One person lifts a 20 kg battery straight up out of a drone by this part, often with gloves on; allow 400 N for a jerk. It sits on the battery's flat plastic top, which is 2.5 mm thick and can be reached from below before the battery is closed. Two raised blocks on that top stand 197 mm apart and limit its length. Midway between them is a finger recess, 140 mm long, 84 mm wide and 5 mm deep. It lives outdoors. We need 200 a year.

A gloved hand needs length and height under the grip. I mill an arch from 6061-T6, 195.4 mm long and 60 mm high, which leaves 0.8 mm at each block. The opening is 148 mm long and 51 mm high at its middle, or 56 mm with the recess. Gloves need about 50 mm, and the outer fingers, 50 mm from the middle, set the height: the arch is lower there, and leaves them 50 mm with the recess. An arch 29 mm lower would leave them less than 22 mm.

The grip is 22 mm wide and 9 mm thick, with 1.5 mm chamfers for the hand. As a simple beam over the opening, 400 N bends it with 14.8 N m; on about 281 mm³ that is 53 MPa.

Each foot is nearly 24 mm long and has two blind M5 threads, 11 mm apart. The screws come up from inside the battery's top, so none can be undone from outside. The pull tips each foot on its outer end, so the inner screw takes the most: about 230 N by the same simple beam, against 90 N on the outer one, and up to 600 N if the feet hold the grip stiffly. An M5 screw bears several kN. Anodising protects the surface.

The model, in CadQuery:

```python
"""Handle. An arch on two feet, screwed on from inside the battery's top, which lies at z = 45. y runs along the grip, from midway between the blocks."""

import math
import cadquery as cq

BATTERY_CAP_H = 45
BLOCK_Y = (98, 150)
HANDLE_W, HANDLE_T, HANDLE_TOP, HANDLE_FOOT, HANDLE_EDGE = 22, 9, 105, 74, 1.5  # the top leaves gloved outer fingers 50, with the recess
HANDLE_SCREWS = [(0, s * y) for s in (-1, 1) for y in (80, 91)]
PITCH = {3: 0.5, 4: 0.7, 5: 0.8, 6: 1, 8: 1.25, 12: 1.5}


def tap(d, spots, z, depth):
    """Blind threads that run up from z. The core hole runs three pitches further."""
    plane = cq.Workplane("XY", origin=(0, 0, z)).pushPoints(spots)
    thread = plane.circle(d / 2).extrude(depth)
    core = plane.circle((d - PITCH[d]) / 2).extrude(depth + 3 * PITCH[d], combine=False)
    return thread.union(core)


radius, end = 240, BLOCK_Y[0] - 0.3
shoulder = HANDLE_TOP - radius + math.sqrt(radius**2 - end**2)
inner_shoulder = HANDLE_TOP - radius + math.sqrt((radius - HANDLE_T) ** 2 - HANDLE_FOOT**2)

part = (
    cq.Workplane("YZ", origin=(-HANDLE_W / 2, 0, 0))
    .moveTo(-end, BATTERY_CAP_H)
    .lineTo(-end, shoulder)
    .threePointArc((0, HANDLE_TOP), (end, shoulder))
    .lineTo(end, BATTERY_CAP_H)
    .lineTo(HANDLE_FOOT, BATTERY_CAP_H)
    .lineTo(HANDLE_FOOT, inner_shoulder)
    .threePointArc((0, HANDLE_TOP - HANDLE_T), (-HANDLE_FOOT, inner_shoulder))
    .lineTo(-HANDLE_FOOT, BATTERY_CAP_H)
    .close()
    .extrude(HANDLE_W)
    .edges("|X and (not <Z)")
    .fillet(4)
    .faces("|X")
    .edges()
    .chamfer(HANDLE_EDGE)
)

result = part.cut(tap(5, HANDLE_SCREWS, BATTERY_CAP_H, 8))
```
